At the centre of a cryopump's inlet louver, one small panel has to block the straight view from the warm gate valve to the 15 K array above, and freeze water vapour at about 80 K. It stands on the crossing of two flat copper spokes, each 10 mm wide, which cool it; measured from their upper face, the surrounding louver ring has a flat lip 31 mm in inside diameter, and its wall flares from 38 mm at 0.8 mm height to 54 mm at 12.8 mm. Gas must still pass between the two, room radiation arrives from below at 459 W/m², and the pump maker fits 400 of these a year.

To hide the centre, the cap must reach beyond the ring's 31 mm lip as seen along the axis, yet leave a way round for gas. A flared cup does this. Its rim is 35.3 mm across and overlaps the lip by about 2 mm all round, but it stands 12.8 mm up, well above the lip. The flank runs parallel to the ring's wall with 7.5 mm between them, and more than 4 mm remains at the lip.

The flat floor, about 16 mm across, is soldered on the spokes' crossing and takes the heat away. Radiation brings 459 W/m² × 9.8 cm² = 0.45 W. Along the flank that costs at most 0.45 W × 14 mm / (500 W/m K × 0.45 cm²) = 0.3 K, so 0.8 mm of OFHC copper is enough.

The cap is spun over a mandrel with a 2 mm corner and trimmed at the rim. It is nickel plated after soldering, so the joint is covered too.

The part in OpenSCAD (millimetres):

```openscad
// Louver cap. The upper side of its floor is at z = 0, so the spokes' upper face lies at z = -0.8.

$fn = 96;

PANEL_T = 0.8;
SPIN_R = 2;
// the cap (k = 0) and the rings round it (k = 1 and up) share these sizes; only the rings have the lip
LOUVER_R = 9;
LOUVER_PITCH = 10;
LOUVER_W = 8;
LOUVER_H = 12;
LOUVER_LIP = 3.5;

k = 0;

function louver_mandrel(k) =
    let (r = LOUVER_R + k * LOUVER_PITCH)
    [[k > 0 ? r - LOUVER_LIP : 0, 0], [r, 0], [r + LOUVER_W, LOUVER_H]];

// One skin of the panel, d outside the mandrel: a flat, a rounded corner and a slope
function skin(mandrel, corner, d, steps = 24) =
    let (
        run = mandrel[2] - mandrel[1],
        slope = atan2(run[1], run[0]),
        centre = mandrel[1] + corner * [-tan(slope / 2), 1]
    )
    [
        mandrel[0] - [0, d],
        for (i = [0 : steps])
            let (a = slope * i / steps)
            centre + (corner + d) * [sin(a), -cos(a)],
        mandrel[2] + d * [sin(slope), -cos(slope)]
    ];

module spun(mandrel, thickness = PANEL_T, corner = SPIN_R) {
    inner = skin(mandrel, corner, 0);
    outer = skin(mandrel, corner, thickness);
    rotate_extrude()
        polygon(concat(outer, [for (i = [len(inner) - 1 : -1 : 0]) inner[i]]));
}

spun(louver_mandrel(k));
```
